In every slot of a servo motor's stator lie two coils of different phases, with peaks of about 310 V between them. A barrier must keep them apart over the 85 mm length of their bobbins. The bobbins' cheeks leave a gap of 0.39 mm along the slot's centre line, 15° from the middle of each tooth, out to the yoke's corner at 46.3 mm from the axis. Behind each tooth's tip there is a second gap, from 33.0 to 33.3 mm, which reaches 7 mm from the tooth's centre line; the tooth's flank is at 4.25 mm. The barrier slides in endways after the coils, must not wander towards the rotor, and is then varnished and baked. With twelve slots, that makes 240,000 a year.

Aramid paper insulates well when thin and survives the bake. At 0.25 mm it slides into both gaps and leaves the varnish room to creep in. It is cut with a steel-rule die and hot folded once.

The main leaf runs along the slot's centre line to 46.1 mm, just short of the yoke's corner, so no straight path is left between the coils. The fold turns its inner edge into a foot that reaches back to 4.7 mm from the tooth's centre line. About 2.3 mm of that foot lies between the tooth's tip and the bobbin, which traps the paper and keeps it away from the rotor before the varnish has set. The length equals the bobbins' 85 mm, so the end turns are covered as well.

The model, in OpenSCAD:

```openscad
// Phase separator. Paper between the two phases of a slot, from the yoke to past the inner cheeks; its folded foot is trapped behind the tooth's tip.

$fn = 96;

TEETH = 12;
STACK_L = 68;
TIP_X = 33;
PAPER_T = 0.25;
PAPER_FOOT_Y = 4.7;
PAPER_END_R = 46.1;
BOBBIN_L = STACK_L + 17;

function polar(r, angle) = r * [cos(angle), sin(angle)];

function slope(depth, angle) = depth * tan(angle);

function arc(centre, r, start, end) =
    let (steps = ceil($fn * abs(end - start) / 360))
    [for (i = [0:steps]) centre + polar(r, start + (end - start) * i / steps)];

x = TIP_X + PAPER_T / 2;
angle = 180 / TEETH;
fold_r = 1.5 * PAPER_T;    // at the middle of the paper
fold = [x + fold_r, slope(x + fold_r, angle) - fold_r / cos(angle)];
paper_end = polar(PAPER_END_R, angle);
half_t = polar(PAPER_T / 2, angle + 90);

linear_extrude(height = BOBBIN_L, center = true)
    polygon(concat(
        [[x - PAPER_T / 2, PAPER_FOOT_Y]],
        arc(fold, fold_r + PAPER_T / 2, 180, angle + 90),
        [paper_end + half_t, paper_end - half_t],
        arc(fold, fold_r - PAPER_T / 2, angle + 90, 180),
        [[x + PAPER_T / 2, PAPER_FOOT_Y]]
    ));
```
